The visible top of a toy quadcopter closes over its electronics and clamps four drive carriers, each pulling up with as much as 1.35 N at 165 mm from the centre. With heights from the seam, it meets the lower shell at screws 48, 86 and 114 mm out along each arm; round each rotor's axis it presses on a carrier at 0.5 mm, at screws (17.5, 0) and (-15, ±11), and takes two guard feet, 5.2 mm wide, at (10.8, ±11.8) and ±32.6 degrees, soles at 7 mm. A 9.7 mm bearing mast rises at each axis, and a 12 x 10 mm motor, 16.4 mm inboard, must lift out upward; a 53 x 41 mm board with plugs up to 14.2 mm lies in the middle, and a separate chin closes the nose below a line from 13 to 18 mm. In the rear left arm, 58 mm out, the shell must keep down a slide switch, 8.6 mm long along the arm and 3.7 mm wide, whose top lies at -2.9 mm. A separate hood covers each motor, and its 3.8 mm screw post passes down through the shell 139.2 mm out along the arm. Yearly need: 100,000, used in dry air.

I mould head and arms as one ABS skin, 1 mm thick, so no joint crosses an arm's root. The deck stands 12 mm above the seam, which gives the closed arm most of its depth. The head's dome rises to about 30 mm and leaves room for wires over the plugs.

At each rotor a collar rises to 18 mm round the drive. Its hatch is 13 mm wide, enough for the motor to pass, and ends in an 11.2 mm hole round the mast. The guard pockets have 0.1 mm of play and a screw boss below each, so the pocket's side walls share a guard's sideways loads with the screw.

Bosses reach down to the arm screws and the carriers. All openings and pockets draw vertically, so the mould needs no slides. It is fed inside the crest, at the middle, so that the four arms fill alike and the painted side has no gate mark. The head's panels and beads are for looks.

CAD program (FreeCAD, mm):

```python
"""Upper shell."""

import math

import FreeCAD as App
import Part
from FreeCAD import Vector

ARM = 165  # centre to each rotor
ARM_ANGLES = (45, 135, 225, 315)  # front left, rear left, rear right, front right
WALL = 1
DRAFT = 1
CORE_DRAFT = 0.6
PLAY = 0.1
PILOT_D = 1.35
BOSS_D = 3.8
BOSS_SPLIT = -1  # where the bosses of the two shells meet
ARM_PILOT = 10.4
POD_PILOT = 6.5
FLOOR, BILGE, CREASE, DECK = -7.5, -4.6, 8, 12
LEVELS = (FLOOR, BILGE, 0, CREASE, DECK)
WAIST = (18.4, 21, 22, 19.4, 13)
ARM_ROWS = {
    34: (9.6, 13, 14.4, 12, 3.4),
    48: (7.2, 10.7, 12.1, 10, 2.3),
    66: (6, 9.6, 10.9, 8.9, 2.2),
    95: (5.2, 8.7, 10, 8.1, 2.2),
    114: (5.4, 8.8, 10.1, 8.2, 2.6),
    130: (6.8, 10, 11.3, 9.2, 5.6),
    144: (10.8, 13.4, 14.6, 11.9, 9.4),
}
POD_CENTRE = 167
POD_RADII = (16.9, 18.7, 19.5, 16.2, 12.7)
POD_BLEND = 20  # degrees past the pod's widest point
COLLAR_CENTRE, COLLAR_R, COLLAR_TOP, COLLAR_DRAFT = 166.5, 12, 18, 2
COLLAR_END, COLLAR_NECK, COLLAR_BLEND, COLLAR_EDGE = 146, 8.7, 14, 0.6
DIMPLE_R, DIMPLE_D, DIMPLE_DEPTH = 8.6, 1, 0.3
DIMPLE_ANGLES = (0, 32, -32, 64, -64, 96, -96, 126, -126)
HATCH = ((137.2, 4.6), (140, 6.5), (156, 6.5), (162, 5.6))  # opening for the drive
HATCH_R = 5.6
SPINES = ((28, 105, 1.7, 1), (104, 136.2, 3.3, 2.2))  # from, to, width, height
SPINE_BEADS, BEAD_D, BEAD_H = (52, 101), 2.4, 1.3
POD_SCREWS = ((17.5, 0), (-15, 11), (-15, -11))  # from the rotor's axis
ARM_SCREWS = (48, 86, 114)
HEAD_PLAN = ((73.5, 0), (64, 17.5), (44, 25.2), (30, 29), (2, 27.6), (-20, 23.4), (-35, 18), (-40.8, 11))
HEAD_LEAN = 3
DOME_SPAN = 25
DOME_ROWS = ((-45, 6.5, 17), (-30, 21, 19), (-15, 27.2, 18.5), (0, 29.6, 13.5), (15, 29.2, 8.5), (30, 27.4, 6), (45, 25, 5.5), (60, 23, 5.5), (75, 21, 5.5))
EAVE = ((24, 26.4, 18.6), (-0.1, 0.86, 0.5))  # bevel along each side
NOSE_RIM = ((44, 13), (62, 17.5), (80, 18))  # the head's lower edge ahead of the arms
PANEL = 0.9
BROW_PANEL = ((43.5, 0), (53.5, 9), (54.5, 30), (45, 30), (28, 4.4), (12, 4.4), (8, 0))
BACK_PANEL = ((6, 0), (10.5, 6.4), (27, 6.4), (31, 12), (3, 12.6), (-5, 14.4), (-11, 18), (-16, 30), (-50, 30), (-50, 0))
CHEEK_PANEL = ((-5.5, 17), (-14, 17), (-14, 32), (8.5, 32))
CREST_AT, CREST_RECESS = -26, (15, 5)
RELIEF = 0.4
NOSE_PLATE = ((42, 0), (52, 8.4), (80, 8.4))
EYELID = ((23.7, 13.5), (12.7, 13.5), (18.5, 21.5), (7, 25), (14, 25.5), (22.8, 21.5), (19.6, 16.6), (23.8, 16.6), (27.5, 22.5), (21, 25.6), (26, 26), (30.6, 22.5))
BROW_BEAD, BEAD_W = ((28, 4.8), (43.4, 24.6)), 2.2
RIVETS = ((49, 0), (6, 22), (6, -22))
RIVET_D = 2
SHOULDER = ((15, 23, 20), (28, 14.4, 20.4), (33.5, 10.4, 12.8))  # arch over each rear arm: station, half width, top
SHOULDER_FOOT = 6
STUB_TOP = 29.3
DRILL_POINT = 118
SPRUE_D = 3
SWITCH_AT = 58
SWITCH = (8.6, 3.7, 3.6)
SWITCH_Z = FLOOR + WALL
SWITCH_KEEPER = (1.2, 3.2)
KEEPER_PITCH = 8
PLATE_T = 1.5
MOTOR_Z = BOSS_SPLIT + PLATE_T
HOOD_TOP = 31.2
STRUT_FOOT = (10.8, 11.8)
STRUT_ANGLE = 32.6
FOOT_L, FOOT_W, FOOT_Z = 4.6, 5.2, 7


def slope(degrees):
    return math.tan(math.radians(degrees))


def polar(radius, degrees):
    return Vector(radius * math.cos(math.radians(degrees)), radius * math.sin(math.radians(degrees)), 0)


def both_sides(half):
    """A whole outline from its half on the +Y side."""
    return [*half, *((x, -y) for x, y in reversed(half) if y)]


def other_side(points):
    return [(x, -y) for x, y in points]


def at(x, y=0, turn=0):
    return App.Placement(Vector(x, y, 0), App.Rotation(Vector(0, 0, 1), turn))


def placed(shape, places):
    """A copy of the shape at each place."""
    return [shape.transformed(place.toMatrix()) for place in places]


def outline(points, z=0):
    corners = [Vector(x, y, z) for x, y in points]
    return Part.makePolygon([*corners, corners[0]])


def prism(points, height=40):
    return Part.Face(outline(points)).extrude(Vector(0, 0, height))


def round_ended(points, tip, z):
    """An outline straight through the points and closed by an arc over x = tip."""
    corners = [Vector(x, y, z) for x, y in points]
    arc = Part.Arc(corners[-1], Vector(tip, 0, z), corners[0]).toShape()
    return Part.Wire([*Part.makePolygon(corners).Edges, arc])


def slot(start, end, width, height=40):
    """An upright slot with its round ends about start and end."""
    along = (end - start).normalize() * (width / 2)
    side = Vector(-along.y, along.x, 0)
    edges = [
        Part.LineSegment(start - side, end - side),
        Part.Arc(end - side, end + along, end + side),
        Part.LineSegment(end + side, start + side),
        Part.Arc(start + side, start - along, start - side),
    ]
    return Part.Face(Part.Wire([edge.toShape() for edge in edges])).extrude(Vector(0, 0, height))


def Round(d, tip, root, draft):
    """A boss or core pin along Z: d across at tip, and wider toward root by its draft."""
    length = abs(root - tip)
    return Part.makeCone(d / 2, d / 2 + length * slope(draft), length, Vector(0, 0, tip), Vector(0, 0, root - tip))


def Block(length, width, tip, root, draft):
    """A rib or pocket along Z: length by width at tip, and larger toward root by its draft."""
    ends = []
    for z, more in ((tip, 0), (root, abs(root - tip) * slope(draft))):
        x, y = length / 2 + more, width / 2 + more
        ends.append(outline([(-x, -y), (x, -y), (x, y), (-x, y)], z))
    return Part.makeLoft(ends, True, True)


def Pilot(floor, mouth):
    """The cored hole in which a screw cuts its thread, from its floor to its mouth."""
    return Round(PILOT_D - abs(mouth - floor) * slope(CORE_DRAFT), floor, mouth, CORE_DRAFT)


def across(points, half=40):
    """An outline in the XZ plane, drawn out to both sides."""
    corners = [Vector(x, -half, z) for x, z in points]
    return Part.Face(Part.makePolygon([*corners, corners[0]])).extrude(Vector(0, 2 * half, 0))


def facetted(facets, inset=0, size=700):
    """The solid behind planes (point, outward normal) and their mirror images across XZ."""
    solid = Part.makeBox(size, size, size, Vector(-size / 2, -size / 2, -size / 2))
    beyond = Part.makeBox(2 * size, 2 * size, size, Vector(-size, -size, 0))
    for (x, y, z), (a, b, c) in facets:
        for side in (1, -1) if b else (1,):
            normal = Vector(a, side * b, c).normalize()
            place = App.Placement(Vector(x, side * y, z) - normal * inset, App.Rotation(Vector(0, 0, 1), normal))
            solid = solid.cut(beyond.transformed(place.toMatrix()))
    return solid


ARMS = [at(0, 0, angle) for angle in ARM_ANGLES]
PODS = [arm * at(ARM) for arm in ARMS]
STRUTS = [at(STRUT_FOOT[0], side * STRUT_FOOT[1], side * STRUT_ANGLE) for side in (1, -1)]
SWITCH_PLACE = ARMS[1] * at(SWITCH_AT)


def on_arms(*stations):
    return [arm * at(x) for arm in ARMS for x in stations]


def on_pods(spots):
    return [pod * at(x, y) for pod in PODS for x, y in spots]


GUARD_SCREWS = [pod * strut for pod in PODS for strut in STRUTS]


def arm_side(k, inset):
    """Points along one side of an arm on outline k, from the waist to the pod."""
    points = [Vector(WAIST[k], WAIST[k], 0), *(Vector(x, row[k], 0) for x, row in ARM_ROWS.items()), Vector(POD_CENTRE, 0, 0) + polar(POD_RADII[k], 90 + POD_BLEND)]
    normals = [polar(1, 45), *(Vector(a.y - b.y, b.x - a.x, 0).normalize() for a, b in zip(points, points[2:])), polar(1, 90 + POD_BLEND)]
    return [point - normal * inset for point, normal in zip(points, normals)]


def spline(points, tangents, parameters):
    """The cubic through points at their parameters, with the given derivatives at its ends."""
    last = len(points) - 1
    spans = [0, *(b - a for a, b in zip(parameters, parameters[1:])), 0]
    rows = [(points[0] + tangents[0] * (spans[1] / 3), 0)]
    for i in range(1, last):
        pair = spans[i] + spans[i + 1]
        before = spans[i + 1] ** 2 / (pair * (pair + spans[i - 1]))
        after = spans[i] ** 2 / (pair * (pair + spans[i + 2]))
        fixed, share = rows[-1]
        pivot = 1 - before - after + before * share
        rows.append(((points[i] - fixed * before) * (1 / pivot), -after / pivot))
    poles = [points[-1], points[-1] - tangents[1] * (spans[last] / 3)]
    for fixed, share in reversed(rows[1:]):
        poles.append(fixed + poles[-1] * share)
    poles += [rows[0][0], points[0]]
    curve = Part.BSplineCurve()
    curve.buildFromPolesMultsKnots(poles[::-1], [4] + [1] * (last - 1) + [4], parameters, False, 3)
    return curve.toShape()


def cross_outline(k, inset=0, lift=0):
    side, seam = arm_side(k, inset), arm_side(2, 0)
    run = [0]
    for a, b in zip(seam, seam[1:]):
        run.append(run[-1] + (b - a).Length)
    flank = spline(
        [*reversed(side), *(Vector(p.y, p.x, 0) for p in side[1:])],
        [polar(-1, POD_BLEND), polar(1, 90 - POD_BLEND)],
        [run[-1] - s for s in reversed(run)] + [run[-1] + s for s in run[1:]],
    )
    pod = Part.Arc(Vector(side[-1].x, -side[-1].y, 0), Vector(POD_CENTRE + POD_RADII[k] - inset, 0, 0), side[-1]).toShape()
    edges = [edge.rotated(Vector(0, 0, 0), Vector(0, 0, 1), angle) for angle in ARM_ANGLES for edge in (pod, flank)]
    return Part.Wire(edges).translated(Vector(0, 0, LEVELS[k] + lift))


def upper_cross(inset=0):
    return Part.makeLoft([cross_outline(2, inset), cross_outline(3, 0.8 * inset, -0.75 * inset), cross_outline(4, 0.3 * inset, -inset)], True, True)


def dome(inset=0):
    sections, reach = [], 1.3
    for i, (x, crest, drop) in enumerate(DOME_ROWS):
        before, after = DOME_ROWS[max(i - 1, 0)], DOME_ROWS[min(i + 1, len(DOME_ROWS) - 1)]
        fall = (after[1] - before[1]) / (after[0] - before[0])
        top = crest - inset * math.hypot(1, fall)
        sag = (top - crest + drop + inset * math.hypot(1, fall, 2 * drop / DOME_SPAN)) * reach**2
        y = reach * DOME_SPAN
        arch = Part.BezierCurve()
        arch.setPoles([Vector(x, y, top - sag), Vector(x, 0, top + sag), Vector(x, -y, top - sag)])
        sides = Part.makePolygon([Vector(x, -y, top - sag), Vector(x, -y, -30), Vector(x, y, -30), Vector(x, y, top - sag)])
        sections.append(Part.Wire([arch.toShape(), *sides.Edges]))
    return Part.makeLoft(sections, True, False, False, 8)


def head_facets():
    sides = [((*a, 0), (b[1] - a[1], a[0] - b[0], math.dist(a, b) * slope(HEAD_LEAN))) for a, b in zip(HEAD_PLAN, HEAD_PLAN[1:])]
    return [*sides, EAVE, ((HEAD_PLAN[-1][0], 0, 0), (-1, 0, slope(HEAD_LEAN)))]


def head_reliefs():
    """The nose plate and the eyelids, which stand on the dome, and the beads along the brow."""
    low = Part.makeCompound([prism(EYELID), prism(other_side(EYELID)), prism(both_sides(NOSE_PLATE))])
    beads = []
    for side in (1, -1):
        start, end = (Vector(x, side * y, 0) for x, y in BROW_BEAD)
        beads.append(slot(start, end, BEAD_W))
    return [low.common(dome(-RELIEF)), Part.makeCompound(beads).common(dome(-PANEL - RELIEF))]


def head(inset=0):
    panels = prism(both_sides(BROW_PANEL)).multiFuse([prism(both_sides(BACK_PANEL)), prism(CHEEK_PANEL), prism(other_side(CHEEK_PANEL))]).removeSplitter()
    if inset:
        rims = [face.OuterWire.makeOffset2D(-inset, 2) for face in panels.Faces if face.BoundBox.ZMin > 39]
        panels = Part.makeCompound([Part.Face(rim).extrude(Vector(0, 0, -40)) for rim in rims])
    else:
        panels = panels.multiFuse([Part.makeCylinder(RIVET_D / 2, 40, Vector(x, y, 0)) for x, y in RIVETS])
    length, width = CREST_RECESS
    half = (length - width) / 2
    panels = panels.cut(slot(Vector(CREST_AT - half, 0, 0), Vector(CREST_AT + half, 0, 0), width + 2 * inset))
    raised = [panels.common(dome(inset - PANEL))]
    if not inset:
        raised += head_reliefs()
    body = dome(inset).multiFuse(raised)
    above = Part.makeBox(400, 400, 200, Vector(-200, -200, 0))
    return body.common(facetted(head_facets(), inset).common(above))


def shoulder(inset=0):
    arches = []
    for i, (x, half, top) in enumerate(SHOULDER):
        x -= inset * (0, 0.4, 0.9)[i]
        left, right = Vector(x, half - inset, SHOULDER_FOOT - inset), Vector(x, inset - half, SHOULDER_FOOT - inset)
        arch = Part.BSplineCurve()
        arch.interpolate(Points=[left, Vector(x, 0, top - inset), right], InitialTangent=Vector(0, -0.25, 1), FinalTangent=Vector(0, -0.25, -1))
        arches.append(Part.Wire([arch.toShape(), Part.LineSegment(right, left).toShape()]))
    return Part.makeLoft(arches, True, True)


def collar_outline(inset, z):
    """The collar's plan: a round with a neck, blended into each other."""
    centre, radius, blend = Vector(COLLAR_CENTRE, 0, 0), COLLAR_R - inset, COLLAR_BLEND + inset
    lean = math.degrees(math.acos((COLLAR_NECK + COLLAR_BLEND) / (COLLAR_R + COLLAR_BLEND)))
    pivot = centre + polar(COLLAR_R + COLLAR_BLEND, 90 + lean)
    left = [
        Vector(COLLAR_END + inset, COLLAR_NECK - inset, 0),
        pivot + polar(blend, -90),
        pivot + polar(blend, lean / 2 - 90),
        centre + polar(radius, 90 + lean),
    ]
    right = [Vector(p.x, -p.y, 0) for p in left]
    edges = [
        Part.LineSegment(right[0], right[1]),
        Part.Arc(right[1], right[2], right[3]),
        Part.Arc(right[3], centre + Vector(radius, 0, 0), left[3]),
        Part.Arc(left[3], left[2], left[1]),
        Part.LineSegment(left[1], left[0]),
        Part.LineSegment(left[0], right[0]),
    ]
    return Part.Wire([edge.toShape() for edge in edges]).translated(Vector(0, 0, z))


def collar(inset=0):
    foot, top = DECK - 2 * inset, COLLAR_TOP - inset
    body = Part.makeLoft([collar_outline(inset, foot), collar_outline(inset + (top - foot) * slope(COLLAR_DRAFT), top)], True, True)
    if not inset:
        rim = [e for e in body.Edges if e.CenterOfMass.z > COLLAR_TOP - 0.01 and e.CenterOfMass.x > COLLAR_END + 1]
        body = body.makeFillet(COLLAR_EDGE, rim)
    return body


def upper_body(inset=0):
    parts = [head(inset), *placed(shoulder(inset), ARMS[1:3]), *placed(collar(inset), ARMS)]
    return upper_cross(inset).multiFuse(parts).removeSplitter()


def under_nose():
    """The room that the chin takes under the head."""
    room = across([(NOSE_RIM[0][0], -30), *NOSE_RIM, (NOSE_RIM[-1][0], -30)])
    return room.common(facetted(head_facets(), -0.3))


def guard_foot(grow, sink, top):
    """The foot of a guard's strut; grown, its pocket in the pod."""
    ends = []
    for z, more in ((FOOT_Z - sink, grow), (top, grow + 0.1)):
        half = FOOT_W / 2 + more
        ends.append(round_ended(both_sides([(0, half), (FOOT_L + more, half)]), -half, z))
    return Part.makeLoft(ends, True, True)


def sprue_stub(point, root):
    """The foot of a sprue that is drilled away down to point."""
    out = math.copysign(1, point - root)
    rim = point + out * SPRUE_D / 2 / slope(DRILL_POINT / 2)
    return Round(SPRUE_D, rim, root, DRAFT).cut(Round(0.1, point + out * 0.03, rim + out * PLAY, DRILL_POINT / 2))


def make_upper_shell():
    keepers = [SWITCH_PLACE * at(side * KEEPER_PITCH / 2) for side in (-1, 1)]
    fittings = [
        *placed(Round(BOSS_D, BOSS_SPLIT, DECK, CORE_DRAFT), on_arms(*ARM_SCREWS)),
        *placed(Round(BOSS_D, MOTOR_Z, DECK, CORE_DRAFT), on_pods(POD_SCREWS)),
        *placed(Round(BOSS_D, MOTOR_Z + 0.5, FOOT_Z, DRAFT), GUARD_SCREWS),
        *placed(guard_foot(WALL + 0.2, WALL, DECK), GUARD_SCREWS),
        *placed(Block(*SWITCH_KEEPER, SWITCH_Z + SWITCH[2] + PLAY, DECK, CORE_DRAFT), keepers),  # keep the switch down
    ]
    fittings = fittings[0].multiFuse(fittings[1:]).removeSplitter()
    outside = Part.makeBox(4 * ARM, 4 * ARM, HOOD_TOP - MOTOR_Z - WALL, Vector(-2 * ARM, -2 * ARM, MOTOR_Z + WALL))
    fittings = fittings.cut(outside.cut(upper_body(WALL / 2)))

    ridges = []
    for start, end, width, height in SPINES:
        ridges += placed(Block(end - start - 0.6, width - 0.4, DECK + height, DECK - 0.3, 5), on_arms((start + end) / 2))
    ridges += placed(Round(BEAD_D, DECK + BEAD_H, DECK - 0.3, 10), on_arms(*SPINE_BEADS))
    shell = upper_body().multiFuse(ridges).removeSplitter()
    shell = shell.cut(upper_body(WALL))
    shell = shell.cut(under_nose())
    shell = shell.multiFuse([fittings, sprue_stub(STUB_TOP, STUB_TOP + WALL / 2)]).removeSplitter()

    hatch = round_ended(both_sides([(ARM, HATCH_R), *reversed(HATCH)]), ARM + HATCH_R, DECK - 2)
    shell = shell.cut(placed(Part.Face(hatch).extrude(Vector(0, 0, COLLAR_TOP)), ARMS))
    dimples = [place * App.Placement(polar(DIMPLE_R, angle), App.Rotation()) for place in on_arms(COLLAR_CENTRE) for angle in DIMPLE_ANGLES]
    shell = shell.cut(placed(Round(DIMPLE_D, COLLAR_TOP - DIMPLE_DEPTH, COLLAR_TOP + 1, 10), dimples))
    shell = shell.cut(placed(guard_foot(PLAY, 0, DECK + 0.5), GUARD_SCREWS))
    pilots = [
        *placed(Pilot(FOOT_Z, MOTOR_Z), GUARD_SCREWS),
        *placed(Pilot(ARM_PILOT, BOSS_SPLIT), on_arms(*ARM_SCREWS)),
        *placed(Pilot(POD_PILOT, MOTOR_Z), on_pods(POD_SCREWS)),
    ]
    return shell.cut(pilots)


result = make_upper_shell()
Part.show(result)
```
